In a hand-wired data jack, this housing holds eight wire-cutting blades while a cap presses the wires into them. Take the middle of the circuit board's back as datum. The board is 11.8 x 13.3 x 1.6 mm, with solder tails 0.7 mm proud. Blades, 2.1 x 0.35 mm with tips 7.7 mm back, stand 5.6 mm above and below centre, at 2.15 and 4.85 mm to each side; their 1.04 mm tails enter the board. The cap's walls pass 3.7 mm inside and 7.55 mm outside; a key on one corner reaches 4.3 mm. Its pushers are 1.15 mm thick. Two levers turn on 1.4 mm bars with 1.8 mm end journals, 8.65 mm above and below centre and 1.2 mm ahead, each pulling rearward with up to 103 N. A front housing snaps on by side loops 14.1 mm apart, with eyes 3.4 mm high from 1.1 to 2.6 mm ahead. Its release tongue, 10.4 mm below centre, needs an end stop. V-0, 1,000,000 a year.

The wires push the blades forward while the levers pull their hinges back, up to 205 N in all. I close that loop within one piece. The blades' shoulders stand on a 1.2 mm floor behind the board, and lips over the hinge bars grow from the same body. A lip's root is 2.7 mm thick and 10.2 mm wide between the journals, so 103 N at 1 mm gives about 8 MPa.

Moulded V-0 polycarbonate suits the load and the snap barbs. Every groove, pocket and lip opens to the front or the rear, so the mould needs no slides.

Two rows of towers guide the cap and back the blades. Each has 1.4 mm wire gaps that flare to 2.2 mm at the tip. One corner is cut back for the cap's key, so a reversed cap stops early. The board's pocket leaves 0.1 mm all round, with a hollow behind it for the solder. The side barbs stand 0.5 mm proud, and a small guard at the lower front edge stops the release tongue.

The part in CadQuery (millimetres):

```python
"""IDC housing. The origin lies 15.6 ahead of the middle of the board's back; y runs rearward and z up."""

from math import radians, tan

import cadquery as cq

DRAFT, PLAY = 0.6, 0.1
REAR = 13.4
GUARD_L = 1.5
EYE_END = 14.5
EYE_Z = 1.7
BOARD_W, BOARD_H, BOARD_T, BOARD_FRONT = 11.8, 13.3, 1.6, 14.0
BOARD_BACK = BOARD_FRONT + BOARD_T
BOARD_X, BOARD_Z = BOARD_W / 2 + PLAY, BOARD_H / 2 + PLAY  # the room for it
WIRES_X, ROW_Z = (-4.85, -2.15, 2.15, 4.85), 5.6
IDC_W = 2.1
IDC_T = 0.35
IDC_SHOULDER = 1.2
PIN_ROOM = 1.12
BASE_W, BASE_BACK, BARB, LIP_L, LIP_R, LIP_NOSE = 13.9, 19.4, 0.5, 2.7, 1.2, 0.5
TOWER_IN, TOWER_OUT, TOWER_TIP = 3.85, 7.4, 24.2
GAP_W, GAP_Y, GAP_MOUTH_W, GAP_MOUTH_L = 1.4, 20.9, 2.2, 1.1
LEDGE_Z, HOLLOW_W, HOLLOW_END = 8.45, 11.0, 18.2
PIVOT_Y = 14.4
PIVOT_Z = 8.65
BAR_D = 1.4
JOURNAL_R = 0.9
JOURNAL_X = 5.3
HEEL_X = 6.7
WING_TOP = 2.0
KEY_T = 0.6


def rect(a0, a1, b0, b1):
    return [(a0, b0), (a1, b0), (a1, b1), (a0, b1)]


def both_sides(half, middle=0):
    """A symmetric outline from its right half."""
    return [(middle + a, b) for a, b in half] + [(middle - a, b) for a, b in reversed(half)]


def lean(height):
    return height * tan(radians(DRAFT))


def pad(x0, x1, z0, z1, start, end):
    """Extrudes a rectangle of (x, z) from one y to another, with draft."""
    plane = cq.Plane(
        origin=((x0 + x1) / 2, start, (z0 + z1) / 2),
        xDir=(1, 0, 0),
        normal=(0, 1 if end > start else -1, 0),
    )
    return cq.Workplane(plane).rect(x1 - x0, z1 - z0).extrude(abs(end - start), taper=DRAFT)


def prism(outline, width, x=0):
    """Extrudes a side view (y, z) to a width, about x."""
    return cq.Workplane("YZ", origin=(x, 0, 0)).polyline(outline).close().extrude(width / 2, both=True)


half, lip_back, seat, blade = BASE_W / 2, PIVOT_Y + LIP_L, PIVOT_Z - JOURNAL_R - PLAY, IDC_W / 2 + PLAY

# The upper half: base and a row of towers
body = prism(rect(REAR, lip_back, 0, seat), BASE_W)
body = body.union(pad(-half, half, -1, TOWER_OUT, lip_back, TOWER_TIP))
body = body.cut(
    prism(
        [
            (BASE_BACK, -1),
            (TOWER_TIP, -1),
            (TOWER_TIP, TOWER_IN + lean(TOWER_TIP - BASE_BACK)),
            (BASE_BACK, TOWER_IN),
        ],
        BASE_W,
    )
)

# Ledge on which the cap seats; its two long posts pass beside it
body = body.union(pad(PLAY - HEEL_X, WIRES_X[-1], ROW_Z, LEDGE_Z, lip_back, BASE_BACK))

# Lip round the wing's bar, eased for its journals
lip = (
    prism(rect(PIVOT_Y, lip_back, seat, PIVOT_Z + WING_TOP), 2 * (HEEL_X - PLAY))
    .edges("|X").edges(">Z and >Y").fillet(LIP_R)
    .edges("|X").edges(">Z and <Y").fillet(LIP_NOSE)
)
bar = cq.Workplane("YZ", origin=(0, PIVOT_Y, PIVOT_Z)).circle(BAR_D / 2 + PLAY).extrude(HEEL_X, both=True)
body = body.union(lip.cut(bar))
for side in (-1, 1):
    journal = (
        cq.Workplane("YZ", origin=(side * (JOURNAL_X - 2 * PLAY), PIVOT_Y, PIVOT_Z))
        .circle(JOURNAL_R + PLAY)
        .extrude(side * half)
    )
    body = body.cut(journal)

# Wire gaps with their lead-ins, and grooves for the blades. Their barbs bite into a floor and their shoulders stand on it,
# so that the 180 N which press the wires in pass from floor to lips within this piece
gap = [(GAP_W / 2, GAP_Y), (GAP_W / 2 + lean(TOWER_TIP - GAP_Y), TOWER_TIP - GAP_MOUTH_L), (GAP_MOUTH_W / 2, TOWER_TIP)]
floor, thick = BOARD_BACK + IDC_SHOULDER, IDC_T + PLAY
wide, high = blade + lean(TOWER_TIP - floor), thick / 2 + lean(TOWER_TIP - floor)
for x in WIRES_X:
    body = body.cut(cq.Workplane("XY").polyline(both_sides(gap, x)).close().extrude(PIVOT_Z))
    body = body.cut(pad(x - wide, x + wide, ROW_Z - high, ROW_Z + high, TOWER_TIP, floor))
    body = body.cut(prism(rect(BOARD_BACK, floor, ROW_Z - thick / 2, ROW_Z + thick / 2), PIN_ROOM, x))
body = body.mirror("XY", union=True)

# Pocket for the board and room for its solder joints
body = body.cut(pad(-BOARD_X, BOARD_X, -BOARD_Z, BOARD_Z, REAR, BOARD_BACK))
body = body.cut(pad(-HOLLOW_W / 2, HOLLOW_W / 2, -TOWER_IN, TOWER_IN, BOARD_BACK, HOLLOW_END))

# One corner is eased for the cap's key; a cap the wrong way round stops 3.5 short, clear of the blades
body = body.cut(pad(WIRES_X[-1], half + 1, 0, TOWER_IN + KEY_T + PLAY, TOWER_TIP, BASE_BACK + 1))

# A guard shuts the room over the panel latch, and stops the latch before it is overbent
guard = rect(REAR - GUARD_L, PIVOT_Y, BAR_D / 2 + PLAY - PIVOT_Z, -BOARD_Z)
body = body.union(prism(guard, 2 * (JOURNAL_X - 2 * PLAY)))

# Barbs for the front housing's loops
barb = [(half, REAR), (half + BARB, PIVOT_Y - 0.2), (half + BARB, EYE_END - PLAY), (half, EYE_END - PLAY)]
for side in (-1, 1):
    outline = [(side * x, y) for x, y in barb]
    body = body.union(cq.Workplane("XY").polyline(outline).close().extrude(EYE_Z - PLAY, both=True))

result = body
```
